At the end of each side arm of a spraying drone this part carries a motor and houses its speed controller, dry and cooled: 40,000 a year. From the pod's centre on the arm's axis, the 35 mm carbon tube (32 mm bore) ends 70 mm inward with a 4.1 mm cross hole at 84 mm; the 87 mm motor base sits 24 mm up, tilted 3.5 degrees inward, on four M4 threads on a 60 mm circle, the first 11 degrees clockwise of straight outward as seen from above, with a 7 x 17 mm lead boot 37 mm off its centre at 38 degrees clockwise, and needs air beneath it; a 12 x 23 mm rubber seal, 3.5 mm thick, hugs the boot between motor and pod; the 98 mm controller board is held at (±20, ±36), its top face 8.6 mm up with a 1 mm heat pad of 30 x 42 mm. A 110 mm cover seals against a rim 9 mm below the axis, a lamp hangs from M3 screws 80 and 104 mm inward at 28 mm below, its lead entering 65 mm inward through an 8 x 1.5 mm O-ring, and the rotor pulls 132 N and twists with up to 7 N m in rain and chemical mist.

The controller needs a closed housing and a path for its heat, and the motor needs a stiff seat. One die casting in A380 gives all three; a plastic pod would keep the heat in.

It is a cup open at the bottom, about 2.7 mm thick at the rim, with a 3 mm roof. A pocket sinks the roof down to the heat pad, and a slot drains it. Four pads 3 mm high carry the motor, so air and water pass beneath. The leads go through a slot of 8 x 18 mm. Round it the motor squeezes the boot's seal by 0.5 mm, and the motor's screws need sealing patches under their heads, so that no water gets in to the controller.

The tube sits 45 mm deep in a socket bored to 35.15 mm, which leaves an even gap for adhesive; a key screw from each side fixes its angle. At the tube's end the lift bends the casting with 132 x 0.07 = 9.2 N m, and the rotor's twist bends it sideways with 7 N m: together √(9.2² + 7²) = 11.6 N m. On a 41 mm round with a 31.5 mm bore that is only 2.6 MPa. Nearer the centre the cup is open below, so its shoulder should be load-tested. Two posts below the socket take the lamp. Bores and threads are cut after casting.

CAD program (FreeCAD, mm):

```python
"""Side motor mount. The pod: a cup for the controller, open below for its cover, with the motor on four pads above it and the tube bonded and keyed in its socket."""

import math
import FreeCAD as App
import Part
from FreeCAD import Vector

X, Y, Z = Vector(1, 0, 0), Vector(0, 1, 0), Vector(0, 0, 1)
BOTH = (1, -1)
CLEAR = {2: 2.4, 3: 3.4, 4: 4.5, 5: 5.5}  # clearance drills
TUBE_BORE = 32
TUBE_SHORT_OF_POD = 70
SOCKET_D = 35.15
KEY_SEAT = 24
POD_D = 110
POD_TOP_D = 92
POD_TOP = 24
POD_KNEE = 11
POD_RIM = -9
POD_WALL = 2
POD_PLATE = 3
AIR_GAP = 3  # under the motor, which draws its air and drains there
SIDE_TILT = 3.5
SADDLE_LENGTH, SADDLE_D, SADDLE_CHIN, POD_KEY_X = 115, 41, -56, -84
STANDOFF = 16
MOTOR_CIRCLE = 60
MOTOR_TURN = -11
LEAD_X = 37
LEAD_TURN = -38
LEAD_BOOT = (7, 17)
BOARD = 1.6
ESC_Z = POD_RIM + STANDOFF + BOARD
ESC_SCREWS = [(x * 20, y * 36) for x in BOTH for y in BOTH]
WELL, PAD_ROOM, WELL_DRAIN_X = (30, 42), 0.8, -7  # the mount's cooling face
LAMP_SCREWS, LAMP_Z, LAMP_LEAD = (-104, -80), -28, -65


def tan(degrees):
    return math.tan(math.radians(degrees))


def ring_of(r, count, start=0):
    angles = [math.radians(start + 360 * k / count) for k in range(count)]
    return [(r * math.cos(a), r * math.sin(a)) for a in angles]


def level(points, z):
    return [(x, y, z) for x, y in points]


def spot(place, x=0, y=0, z=0):
    return place.multVec(Vector(x, y, z))


def motor_seat(tilt):
    return App.Placement(Vector(0, 0, POD_TOP), App.Rotation(Y, -tilt))


MOUNT_SCREWS = ring_of(MOTOR_CIRCLE / 2, 4, MOTOR_TURN)
LAMP_POSTS = [(x, 0, LAMP_Z) for x in LAMP_SCREWS]
MOUNT_THREADS = [(level(ESC_SCREWS, ESC_Z), 5.5), (LAMP_POSTS, 6.5)]  # M3, each with its depth
LEAD_WAY = App.Placement(Vector(0, 0, 0), App.Rotation(Z, LEAD_TURN))


def at_z(z, x=0, y=0):
    return App.Placement(Vector(x, y, z), App.Rotation())


def outline(points):
    """A polygon of (x, y, z) points."""
    corners = [Vector(*point) for point in points]
    return Part.Face(Part.makePolygon(corners + corners[:1]))


def oblong(w, l, r, z=0):
    x, y = w / 2 - r, l / 2 - r
    centres = [Vector(x, y, z), Vector(-x, y, z), Vector(-x, -y, z), Vector(x, -y, z)]
    if not r:
        return Part.makePolygon(centres + centres[:1])
    arcs = [Part.makeCircle(r, c, Z, 90 * k, 90 * k + 90) for k, c in enumerate(centres)]
    edges = []
    for k, arc in enumerate(arcs):
        following = arcs[(k + 1) % 4]
        start = arc.valueAt(arc.LastParameter)
        end = following.valueAt(following.FirstParameter)
        edges += [arc, Part.LineSegment(start, end).toShape()]
    return Part.Wire(edges)


def disc(d, centre, normal=Z):
    return Part.Wire(Part.makeCircle(d / 2, centre, normal))


def boss(points, d, h, along=Z, taper=0):
    """A round boss at each point, d across at its foot."""
    if taper:
        return [Part.makeCone(d / 2, d / 2 - h * tan(taper), h, Vector(*point), along) for point in points]
    return [Part.makeCylinder(d / 2, h, Vector(*point), along) for point in points]


def through(points, d, length, along):
    """A hole at each point, to both sides of it."""
    return [Part.makeCylinder(d / 2, length, Vector(*point) - along * (length / 2), along) for point in points]


def block(size, r, h, place, taper=0):
    """A rounded block that narrows away from its plane."""
    lean = h * tan(taper)
    foot = oblong(size[0], size[1], r)
    if taper:
        top = oblong(size[0] - 2 * lean, size[1] - 2 * lean, r and max(r - lean, 0.3), h)
        solid = Part.makeLoft([foot, top], True, True)
    else:
        solid = Part.Face(foot).extrude(Vector(0, 0, h))
    return solid.transformed(place.toMatrix())


def mount_cup(tilt, wall, plate):
    """The pod's skin from its rim to its knee, and over the shoulder to its roof, moved in by wall and down by plate."""
    seat = motor_seat(tilt)
    rim = disc(POD_D - 0.3 - 2.7 * wall, Vector(0, 0, POD_RIM))
    waist = disc(POD_D - 3.1 * wall, Vector(0, 0, 0))
    knee = disc(POD_D - 0.6 - 3.1 * wall, Vector(0, 0, POD_KNEE - 0.8 * wall))
    roof = disc(POD_TOP_D - 1.5 * wall, spot(seat, 0, 0, -AIR_GAP - plate), seat.Rotation.multVec(Z))
    return Part.makeLoft([rim, waist, knee], True, True), Part.makeLoft([knee, roof], True, True)


def mount_well(wall):
    """The pocket in the roof whose floor cools the controller, and the slot that drains it; moved in by wall."""
    floor = ESC_Z + PAD_ROOM + 1.35 * wall
    well = block([side - 2 * wall for side in WELL], 6 - wall, 40, at_z(floor), -2)
    drain = block((8 - 2 * wall, 60), 0, 40, at_z(floor, WELL_DRAIN_X, 30), -2)
    return well.fuse(drain).removeSplitter()


def clear_of_cover(wall):
    """What hangs below the rim past the saddle's chin, and a wall more."""
    x, z = SADDLE_CHIN - wall, POD_RIM + wall
    profile = [(x, z), (x - 0.6, z - 20), (0, z - 20), (0, z + wall / 2)]
    return outline([(px, -SADDLE_D, pz) for px, pz in profile]).extrude(Vector(0, 2 * SADDLE_D, 0))


def mount_cable_way():
    passage = Part.makeCone(TUBE_BORE / 2 - 0.25, TUBE_BORE / 2 - 1.7, 27, Vector(-TUBE_SHORT_OF_POD - 1, 0, 0), X)
    return passage.cut(clear_of_cover(POD_WALL))


tilt = SIDE_TILT

seat, mouth, tube_end = motor_seat(tilt), Vector(-SADDLE_LENGTH, 0, 0), (-TUBE_SHORT_OF_POD, 0, 0)

skirt, shoulder = mount_cup(tilt, POD_WALL, POD_PLATE)
room = skirt.fuse(shoulder)
room = room.cut(mount_well(0))
room = room.cut(boss(level(ESC_SCREWS, ESC_Z), 6, 40, taper=-1))

# (radius, height) points revolved about the tube's axis
saddle = [(0, 0), (SADDLE_D / 2, 0), (22.5, 2), (22.5, 16), (SADDLE_D / 2, 18), (SADDLE_D / 2, 56), (18, 71), (0, 71)]
piece = outline([(mouth.x + h, 0, r) for r, h in saddle]).revolve(mouth, X, 360)
piece = piece.cut(clear_of_cover(0))
skirt, shoulder = mount_cup(tilt, 0, 0)
piece = piece.fuse(skirt).removeSplitter()
piece = piece.fuse(shoulder)

above_seat = Part.makeBox(200, 200, 40, Vector(-100, -100, 0)).transformed(seat.toMatrix())
for pad in boss([spot(seat, x, y, -AIR_GAP - 1.5) for x, y in MOUNT_SCREWS], 9.5, 8, taper=3):
    piece = piece.fuse(pad.cut(above_seat))
for s in BOTH:
    piece = piece.fuse(boss([(POD_KEY_X, s * 18, 0)], 11, KEY_SEAT - 18, Y * s))
piece = piece.fuse(block((4, 20), 0, 2.8, at_z(0, POD_D / 2 - 2), 1))  # gate pad
piece = piece.fuse(boss(LAMP_POSTS, 7, 9, taper=-3))
piece = piece.fuse(boss([(LAMP_LEAD, 0, LAMP_Z)], 15, 10, taper=-3))

piece = piece.cut(room)
piece = piece.cut(mount_well(POD_WALL))
piece = piece.cut(mount_cable_way())
lead = spot(seat * LEAD_WAY, LEAD_X, 0, -AIR_GAP)
piece = piece.cut(block([side + 1 for side in LEAD_BOOT], 3.5, 40, App.Placement(Vector(lead.x, lead.y, 1), LEAD_WAY.Rotation)))
piece = piece.cut(boss([(LAMP_LEAD, 0, LAMP_Z)], 7.6, 16, taper=1))
piece = piece.cut(boss([(LAMP_LEAD, 0, LAMP_Z)], 10.9, 1.15, taper=3))  # seat of the lamp's O-ring

piece = piece.cut(boss([tube_end], SOCKET_D, SADDLE_LENGTH, X * -1))
piece = piece.cut(through([(POD_KEY_X, 0, 0)], 4, 60, Y))
for points, depth in MOUNT_THREADS:
    piece = piece.cut(boss(points, 2.5, depth + 2))
    piece = piece.cut(boss(points, 3, depth))
piece = piece.cut(through([spot(seat, x, y) for x, y in MOUNT_SCREWS], CLEAR[4], 2 * (AIR_GAP + POD_PLATE) + 1, seat.Rotation.multVec(Z)))

result = piece
Part.show(result)
```
